On the outside of a vibrating bowl, small plastic cores travel round a level track and need an outer guide so that they don't fall off.

Work from the bowl's axis and the track's upper face. Cores lie on the track up to 5 mm high. From 30° on they hang in a slot centred on radius 107, with shoulders 12.4 mm wide across the track. The guide starts at 248° and runs anticlockwise to the outlet at 90°. The outlet begins 0.15 mm past that line, and the outer side of its mouth is at radius 113.7. The parts must meet no step there. The track is stainless and 2 mm thick; its outer edge can follow your guide. At 248° a pan's wall passes at radius 115.5.

The cores weigh under 5 g, and everything shakes 0.3 mm each way at 95 Hz. Forty a year.

A core's shoulders reach to radius 107 + 6.2 = 113.2. The fence's inner face is at 113.3, so a hanging core is guided closely without being pinched. It also lies 0.4 mm inside the outlet's mouth, so a core leaving it finds the way wider and no edge to catch on.

The bar is 1.5 mm thick. Its outside is then at 114.8, still 0.7 mm clear of the pan's wall. At 6 mm high it stands 1 mm above a lying core.

It is 304 flat bar, rolled on its side to a mean radius of 114 mm through 201.7°, about 400 mm long. Rolling needs no tool of its own and leaves a smooth face for the parts. Stainless welds straight to the track and needs no coating where the cores rub.

It ends at 89.7°, a gap of about 0.7 mm before the outlet, which a core's 5 mm length bridges.

The part in CadQuery (millimetres):

```python
"""Core fence."""

import cadquery as cq

GUIDE_BAR = (1.5, 6)
CORE_TOOLING = dict(fence=113.3, start=248)

GUIDE_END = 89.7  # degrees


def fence_bend(tooling):
    return tooling["fence"] + GUIDE_BAR[0] / 2, GUIDE_END + 360 - tooling["start"]


tooling = CORE_TOOLING

radius, angle = fence_bend(tooling)
result = (
    cq.Workplane("XZ")
    .center(0, 0)
    .moveTo(radius, GUIDE_BAR[1] / 2)
    .rect(*GUIDE_BAR)
    .revolve(angle, (0, 0, 0), (0, 1, 0))
    .rotate((0, 0, 0), (0, 0, 1), tooling["start"])
)
```
